- Front and shoulder cover of a small humanoid, which also braces its shoulder brackets.
- Datum: top of the pelvis tab, on which the waist stands, mid-width; x left, y back, z up.
- It seats on M2.5 threads at three depths: shoulder brackets at y = -27 (x = ±40.5, z = 94.5), waist at y = -24.5 (±14.5, 19), and the back plate's rear face at y = 30 (±40.5, 96.5). The back plate's top edge is at z = 103.5 between x = ±19, and at 102 further out.
- It must come off forward with the head in place. The head begins at z = 114.5 and is up to 36 mm wide, or 40 mm over the heads of its side screws, which begin at z = 120; the neck below it is 24 mm wide.
- The arms begin at x = ±55.
- Load: each shoulder drive's 1.4 N m, shared between front and rear fixings 55 mm apart.
- Falls are frequent.
- One per robot, 500 a year.

One folded sheet reaches all three depths: a breast plate, two decks over the shoulders, and lips that hook down behind the back plate. The front seats differ by 2.5 mm, so the breast plate steps back by that much between z = 46 and 38.5.

Removal shapes the top. The lips are 14 mm deep, and lifting the chest 13.5 mm frees them from the back plate. The decks then stand level with the chin, so the gap between them is 39 mm wide, and 42 mm at the lips, to pass the 36 mm head. The heads of its side screws are 40 mm across and wouldn't pass, but they lie 1.5 mm above the lifted decks; the chest must therefore be lifted less than 15 mm before it moves forward.

Each shoulder puts 1.4 N m / 0.055 m = 25 N on its front screw, which 1.5 mm of 5052-H32 carries easily. The chest is 96 mm wide and tapers toward the waist.

The 31 × 22 mm window crosses the step. Cut in the flat blank, it would distort when the step is bent, so it is milled afterwards.

The part in build123d (millimetres):

```python
"""Chest. Breast plate, joggled yoke, two shoulder decks and their rear lips. The window is cut after bending."""

import math
from build123d import *

SHEET = 1.5
CLEAR = 2.9
SMALL_HOLE = 2
YOKE_SCREWS = [(-14.5, 19), (14.5, 19)]
CHEST_FRONT, YOKE_FRONT, CHEST_HALF, DECK, JOGGLE = -28.5, -26, 48, 105, (38.5, 46)
NOTCH_HALF, NOTCH_FLOOR, LIP = 19.5, 100.5, 14
CHEST_EDGE = [(17, 9, 3), (24, 17, 8), (30.5, 33, 6), (30.5, 48.5, 3), (CHEST_HALF, 72, 4)]
WINDOW_HALF, WINDOW_FOOT, WINDOW_TOP, WINDOW_R = 15.5, 27, 49, 2
BACK_IN = 28.5
BACK_OUT = BACK_IN + SHEET
SHOULDER_Z = 90
CORNER_X, CORNER_FRONT, CORNER_BACK = 40.5, 4.5, 6.5  # the chest's corner screws, above the shoulder axis
LIP_FROM = 21
FRONT, SIDE, TOP = Plane.XZ, Plane.YZ, Plane.XY  # sketches in (x, z), (y, z) and (x, y)
Z = Vector(0, 0, 1)
FAR = 150


def outline(*corners):
    """A face through corners (u, v), or (u, v, radius) where they are rounded."""
    spots, turns = [Vector(c[0], c[1]) for c in corners], []
    for k, (spot, corner) in enumerate(zip(spots, corners)):
        back, ahead = (spots[k - 1] - spot).normalized(), (spots[(k + 1) % len(spots)] - spot).normalized()
        if len(corner) > 2 and corner[2]:
            half = math.acos(back.dot(ahead)) / 2
            run, rise = corner[2] / math.tan(half), corner[2] / math.sin(half) - corner[2]
            turns.append((spot + back * run, spot + (back + ahead).normalized() * rise, spot + ahead * run))
        else:
            turns.append((spot,))
    edges = []
    for turn, following in zip(turns, turns[1:] + turns[:1]):
        if len(turn) == 3:
            edges.append(Edge.make_three_point_arc(*turn))
        if (following[0] - turn[-1]).length > 1e-5:
            edges.append(Edge.make_line(turn[-1], following[0]))
    return Face(Wire(edges))


def rectangle(u0, v0, u1, v1, r=0):
    return outline((u0, v0, r), (u1, v0, r), (u1, v1, r), (u0, v1, r))


def symmetric(*half):
    """An outline from the corners of its right half, bottom to top."""
    return outline(*half, *[(-c[0], *c[1:]) for c in reversed(half)])


def strip(*path, thick=SHEET):
    """The section of a bent strip: path runs along one face, and the metal lies to its left."""
    spots = [Vector(*p) for p in path]
    ways = [(b - a).normalized() for a, b in zip(spots, spots[1:])]
    near, far = [], []
    for spot, before, after in zip(spots, ways[:1] + ways, ways + ways[-1:]):
        other, turn = spot + Z.cross(before + after) * (thick / (1 + before.dot(after))), before.cross(after).Z
        radii = (0, 0) if abs(turn) < 1e-9 else (2 * thick, thick) if turn > 0 else (thick, 2 * thick)
        near.append((spot.X, spot.Y, radii[0]))
        far.append((other.X, other.Y, radii[1]))
    return outline(*near, *reversed(far))


def level(plane, at):
    """The sketch plane, moved to that coordinate."""
    return plane.offset(-at if plane is FRONT else at)


def pad(plane, face, start, end, mode=Mode.ADD):
    """Extrudes a sketch between two coordinates."""
    with BuildSketch(level(plane, (start + end) / 2)) as sketch:
        add(face)
    extrude(sketch.sketch, amount=abs(end - start) / 2, both=True, mode=mode)


def pocket(plane, face, start=-FAR, end=FAR):
    pad(plane, face, start, end, Mode.SUBTRACT)


def trim(plane, face, start=-FAR, end=FAR):
    """Cuts away all that lies outside the sketch."""
    pocket(plane, rectangle(-FAR, -FAR, FAR, FAR).cut(face), start, end)


def holes(plane, points, d, start=-FAR, end=FAR):
    with BuildSketch() as sketch:
        with Locations(*points):
            Circle(d / 2)
    pocket(plane, sketch.sketch, start, end)


def both(x, z):
    return [(-x, z), (x, z)]


window = True

rear = BACK_OUT + SHEET
with BuildPart() as chest:
    pad(SIDE, strip((rear, DECK - LIP), (rear, DECK), (CHEST_FRONT, DECK), (CHEST_FRONT, JOGGLE[1]), (YOKE_FRONT, JOGGLE[0]), (YOKE_FRONT, CHEST_EDGE[0][1])), -CHEST_HALF, CHEST_HALF)
    trim(FRONT, symmetric(*CHEST_EDGE, (CHEST_HALF, DECK + 1)))
    pocket(FRONT, symmetric((NOTCH_HALF, NOTCH_FLOOR, 1), (NOTCH_HALF, DECK + 1)), -FAR, 0)
    pocket(FRONT, symmetric((NOTCH_HALF, 0), (NOTCH_HALF, DECK + 1)), 0, FAR)
    pocket(FRONT, symmetric((LIP_FROM, 0), (LIP_FROM, DECK + 1)), BACK_IN - 2, FAR)
    trim(FRONT, Sketch([rectangle(side * LIP_FROM, DECK - LIP, side * CHEST_HALF, DECK + 5, 3) for side in (-1, 1)]), BACK_OUT, FAR)
    if window:
        pocket(FRONT, rectangle(-WINDOW_HALF, WINDOW_FOOT, WINDOW_HALF, WINDOW_TOP, WINDOW_R))
    holes(FRONT, both(CORNER_X, SHOULDER_Z + CORNER_FRONT) + YOKE_SCREWS, CLEAR, -FAR, 0)
    holes(FRONT, both(24, 32), SMALL_HOLE, -FAR, 0)
    holes(FRONT, both(CORNER_X, SHOULDER_Z + CORNER_BACK), CLEAR, 0, FAR)
    holes(TOP, both(36, -10) + both(36, 0), SMALL_HOLE)

result = chest.part
```
